Eight equal pieces of this lining cover one face of a friction plate, between radius 48 and 57.5 mm, and rub against flat steel in transmission fluid at 80 to 120 °C. The pack is clamped with up to 13.6 kN, each face carries 43 N m, and cooling oil has to flow outward across the face while it is clamped. Six faces to a clutch make 14.4 million pieces a year, so waste of material matters; each piece may be up to 0.5 mm thick.

Resin-bound aramid paper grips in oil and stands the heat. It is soaked, cured and cut with a steel-rule die, then hot-bonded to the plate.

Each piece is a plain arc segment of 0.4 mm. It spans a little under 43°, so neighbours stand about 2 mm apart. Those eight gaps are the oil grooves: they run from bore to rim, stay open under clamp and need no pressing or milling.

The pieces of one face have about 2,990 mm² together, and 13.6 kN loads them with 4.5 MPa. Corners are rounded to 1 mm, so that no sharp tip stands at the edge of a groove.

A segment fills about 70% of its own rectangle, 42 × 12.8 mm. A full ring would fill only 24% of its square.

The part in CadQuery (millimetres):

```python
"""Friction lining. One segment, about the plate's centre."""

from math import cos, degrees, radians, sin
import cadquery as cq

FRICTION_R = 57.5
LINING_T = 0.4
SEGMENTS, OIL_GROOVE, LINING_IN_R, LINING_FILLET = 8, 2, 48, 1  # the gaps between the lining's segments are its oil grooves


def polar(r, angle):
    return r * cos(radians(angle)), r * sin(radians(angle))


half = 180 / SEGMENTS - degrees(OIL_GROOVE / (LINING_IN_R + FRICTION_R))
lining = (
    cq.Workplane("XY")
    .moveTo(*polar(LINING_IN_R, -half))
    .lineTo(*polar(FRICTION_R, -half))
    .threePointArc((FRICTION_R, 0), polar(FRICTION_R, half))
    .lineTo(*polar(LINING_IN_R, half))
    .threePointArc((LINING_IN_R, 0), polar(LINING_IN_R, -half))
    .close()
    .extrude(LINING_T)
    .edges("|Z")
    .fillet(LINING_FILLET)
)

result = lining
```
